- Purpose: hold and insulate the coil of a 24 V brake magnet, and carry the joints to its lead.
- Datum: floor of the ring groove it sits in, z = 0. Groove 37 mm inside, 58 outside, 18 deep; resin fills it after assembly and must stay below the top.
- Winding: 1,220 turns of 0.3 mm enamelled wire, class F.
- Beside the groove, toward +y, is a pocket 8 mm wide that reaches 37 mm from the axis. The 4 mm lead enters it at z = 4.8, and its two cores bend upward.
- The cores are soldered to two bought pins, 0.8 x 4.5, at x = ±2, y = 29.5, with their tops at z = 17.3.
- The start of the wire must not rub on later layers.
- UL 94 V-0; about 100 C around it.
- Yearly need: 20,000.

Copper needs the space, so the walls are thin: 1 mm at most for barrel and flanges. That leaves a winding room of 8.75 x 15.3 = 134 mm². The wire holds 1,220 x 0.0707 = 86 mm² of copper, a fill of 64 %, so it must be wound in neat layers.

PA6-GF30 V0 moulds at this thickness and meets the flame rating. Slides form the space between the flanges, whose inner faces slope by 1 degree, and the bore tapers both ways from its middle for a core from each end.

The bobbin is 17.3 mm high, which leaves 0.7 mm for resin over it. It has 0.15 mm of play round the inner pole.

A lug on the upper flange, 7 mm wide and 1 thick, reaches into the pocket. It carries the two pins and stops the bobbin from turning. A 1 mm slot in the flange leads the wire's start out, clear of the layers above.

The wire is fed from outside, so nothing may hang beside the winding room while the coil is wound. A lug 1.8 mm thick would grip the pins better, but it would hang 0.8 mm below the top of that room and catch the wire at every turn there. At 1 mm its underside is at z = 16.3, level with the top of the room.

The pins reach down to z = 12.8, beside the upper 3.5 mm of the room, so they are pressed in only after winding, with the lug backed from below. Until then the wire's start is held up through its slot. The pins have only 1 mm of grip until the resin shuts them in: a jig must hold them while the cores are soldered, and the lead must not be tugged before the resin is hard.

The model, in OpenSCAD:

```openscad
// Bobbin.

$fn = 180;
eps = 0.01;

EDGE = 0.3;
OUTER_DRAFT = 1;
MOULD_R = 0.4;
BRAKE_CORE_D = 1.2;
BRAKE_D = 78;
GROOVE_DS = [37, 58];
BOBBIN_H = 17.3;
BOBBIN_WALL = 1;
BOBBIN_PLAY = 0.3;
BRAKE_COIL_D = 56.8;
LUG_W = 7;
LUG_RADIUS = 31.5;
LUG_T = 1;  // a thicker lug would catch the wire during winding
LUG_CORNER_R = 1;
START_SLOT_W = 1;
TERMINAL_D = 0.8;  // pressed in after winding
TERMINAL_X = 2;
STRAP_W = 1.8;
STRAP_HEAD = [3, 2.4, 3.2];
GROMMET_NECK = 2.2;
BARB_H = 1.2;
STRAP_RADIUS = BRAKE_D / 2 - GROMMET_NECK - BARB_H - STRAP_HEAD[2] / 2;
JACKET_END = STRAP_RADIUS - STRAP_W / 2;
LEAD_BEND_R = 3 * BRAKE_CORE_D;
TERMINAL_RADIUS = JACKET_END - LEAD_BEND_R;

function lean(height, angle) = height * tan(angle);

TERMINALS = [for (side = [-1, 1]) [side * TERMINAL_X, TERMINAL_RADIUS]];

bore = (GROOVE_DS[0] + BOBBIN_PLAY) / 2;
rim = GROOVE_DS[1] / 2 - BOBBIN_PLAY;
barrel = bore + BOBBIN_WALL;
slope = lean(rim - barrel, OUTER_DRAFT);
mouth = bore + lean(BOBBIN_H / 2, OUTER_DRAFT);

// On the bobbin's upper flange, toward +y; it lies in the lead's pocket and clocks the bobbin.
module terminal_lug() {
    root = BRAKE_COIL_D / 2 - 1;
    translate([0, 0, BOBBIN_H - LUG_T])
        linear_extrude(LUG_T)
            hull() {
                translate([-LUG_W / 2, root])
                    square([LUG_W, 1]);
                for (side = [-1, 1])
                    translate([side * (LUG_W / 2 - LUG_CORNER_R), LUG_RADIUS - LUG_CORNER_R])
                        circle(LUG_CORNER_R);
            }
}

// The terminals' holes, and the slot that keeps the start of the wire off the later layers.
module bobbin_cores() {
    slot_start = barrel + EDGE;
    translate([0, 0, BOBBIN_H - 2 * LUG_T])  // past the rounding at the flange's root
        linear_extrude(2 * LUG_T + eps) {
            offset(r = MOULD_R) offset(delta = -MOULD_R)
                translate([-START_SLOT_W / 2, slot_start])
                    square([START_SLOT_W, LUG_RADIUS + 1 - slot_start]);
            for (p = TERMINALS)
                translate(p)
                    circle(d = TERMINAL_D);
        }
}

module section() {
    // rounds the two roots of the winding groove
    offset(r = -MOULD_R) offset(delta = MOULD_R)
        polygon([
            [mouth, 0], [rim, 0], [rim, BOBBIN_WALL - slope], [barrel, BOBBIN_WALL],
            [barrel, BOBBIN_H - BOBBIN_WALL], [rim, BOBBIN_H - BOBBIN_WALL + slope], [rim, BOBBIN_H],
            [mouth, BOBBIN_H], [bore, BOBBIN_H / 2]
        ]);
}

difference() {
    union() {
        rotate_extrude()
            section();
        terminal_lug();
    }
    bobbin_cores();
}
```
